Holds a small DC motor flat on the plate of a construction toy. A pupil fits it with a screwdriver, and must be able to take it off again.

- The motor can is 20 mm round with two flats 15 mm apart. One flat lies on the plate, so the axis is 7.5 mm above it.
- Four M2 screws: 25 mm apart across the motor, centred on its axis, and 5 mm apart along it. Their middle lies 14.5 mm behind the motor's front face.
- On the upper flat a plastic block, 8 mm wide and 1 mm proud, begins 19.5 mm behind the front face. It can serve as a stop. Bare electrical tags begin 2 mm further back.
- Hold the 17 g motor against three times its weight, and against 3.5 mN·m at stall.
- The can varies a little in size; the grip must not depend on it.
- 50,000 a year.

The grip has to survive variation in the can, so the clip is a spring: hard 304 strip, 0.3 mm thick, stamped and bent. Stainless needs no plating.

It follows the can as a saddle. Two walls stand against the round sides, facets leaning 40° follow the curve, and a crown lies on the upper flat. The crown's inner face is formed 14.75 mm above the feet, and the can is 15 mm high, so the four screws draw it down by 0.25 mm and keep it tight.

The strip is 10 mm wide and centred on the screws, which puts its rear edge 19.5 mm behind the motor's front face. The plastic block butts there and sets the motor's place along its axis. The edge stays 2 mm clear of the tags.

The bends are formed in pairs from the outside in, while the carrier holds the crown.

CAD program (build123d, mm):

```python
"""Motor clip. The plate's face is z = 0. X runs across the motor from the end of one foot, so the motor's axis lies at x = 15; y = 0 is the middle of the screws."""

import math
from build123d import *

LEFT, RIGHT = SIDES = (-1, 1)
pitch = 5
hole_d = 2.2  # clears an M2 screw
bend_r = 0.5
corner_r = 1
strip_w = 10
motor_d = 20
motor_flats = 15
clip_screws = 25
clip_facet = 40
clip_t = clip_r = 0.3  # hard stainless strip, and its radius at the feet
clip_pinch = 0.25  # the screws draw the crown so far down on the can


def sin(angle):
    return math.sin(math.radians(angle))


def cos(angle):
    return math.cos(math.radians(angle))


def tan(angle):
    return math.tan(math.radians(angle))


def k_factor(radius, t):
    return 0.38 if radius <= t else 0.43 if radius <= 3 * t else 0.5


def allowance(angle, radius, t):
    return math.radians(abs(angle)) * (radius + k_factor(radius, t) * t)


def along(bends, t, x):
    """The place on a bent piece's underside that lies x along its blank."""
    place, done = Location(), 0
    for middle, angle, radius in bends:
        arc = allowance(angle, radius, t)
        start = middle - arc / 2
        if x > start:
            pivot = t + radius if angle > 0 else -radius
            place *= Pos(start - done, 0, pivot) * Rot(Y=-angle * min((x - start) / arc, 1)) * Pos(Z=-pivot)
            done = min(x, start + arc)
    return place * Pos(X=x - done)


def both_sides(edge):
    return [(x, -y, r) for x, y, r in edge if y] + edge[::-1]


def blank(corners, holes):
    """The flat blank from its corners (x, y, radius) and its holes (x, y, d)."""
    with BuildSketch(mode=Mode.PRIVATE) as flat:
        Polygon([(x, y) for x, y, _ in corners], align=None)
        for x, y, r in corners:
            if r:
                fillet(flat.vertices().sort_by_distance((x, y, 0))[0], r)
        for x, y, d in holes:
            with Locations((x, y)):
                Circle(d / 2, mode=Mode.SUBTRACT)
    return flat.sketch.face()


def fold(flat, bends, t):
    """Sketched bends: each flat stretch of the blank is extruded, and its end is revolved into the next."""
    solids, start = [], 0
    for middle, angle, radius in [*bends, (flat.bounding_box().max.X, 0, 0)]:
        arc = allowance(angle, radius, t)
        end = middle - arc / 2
        stretch = flat.intersect(Solid.make_box(end - start, 4 * strip_w, 2, Plane((start, -2 * strip_w, -1)))).faces()[0]
        leg, place = Solid.extrude(stretch, (0, 0, t)), along(bends, t, start) * Pos(X=-start)
        solids.append(place * leg)
        if angle:
            axis = Axis((end, 0, t + radius if angle > 0 else -radius), (0, -angle, 0))
            solids += [place * Solid.revolve(face, abs(angle), axis) for face in leg.faces().filter_by(Plane.YZ).group_by(Axis.X)[-1]]
        start = end + arc
    return solids


def pair(x, d=hole_d):
    return [(x, side * pitch / 2, d) for side in SIDES]


def square_ended(length):
    return both_sides([(0, strip_w / 2, corner_r), (length, strip_w / 2, corner_r)])


def folds(lengths, angles, radii, t):
    """Bends and blank length for a strip whose underside has these lengths from corner to corner."""
    setbacks = [0, *[(r + t * (a > 0)) * tan(abs(a) / 2) for a, r in zip(angles, radii)], 0]
    bends, x = [], 0
    for k, length in enumerate(lengths):
        x += length - setbacks[k] - setbacks[k + 1]
        if k < len(angles):
            arc = allowance(angles[k], radii[k], t)
            bends.append((x + arc / 2, angles[k], radii[k]))
            x += arc
    return bends, x


clip_crown = motor_flats / 2 - clip_pinch
clip_half = (motor_d / 2 - clip_crown * sin(clip_facet)) / cos(clip_facet)
clip_legs = [(clip_screws + pitch - motor_d) / 2, motor_flats / 2 + motor_d / 2 * tan(clip_facet / 2), (motor_d / 2 - clip_half) / sin(clip_facet)]
clip_turns = [90, -clip_facet, clip_facet - 90]
clip_bends, clip_l = folds([*clip_legs, 2 * clip_half, *clip_legs[::-1]], clip_turns + clip_turns[::-1], [clip_r, *[bend_r] * 4, clip_r], clip_t)
clip_edge = square_ended(clip_l)
clip_holes = [*pair(pitch / 2), *pair(clip_l - pitch / 2)]

with BuildPart() as clip:
    add(fold(blank(clip_edge, clip_holes), clip_bends, clip_t))

result = clip.part
```
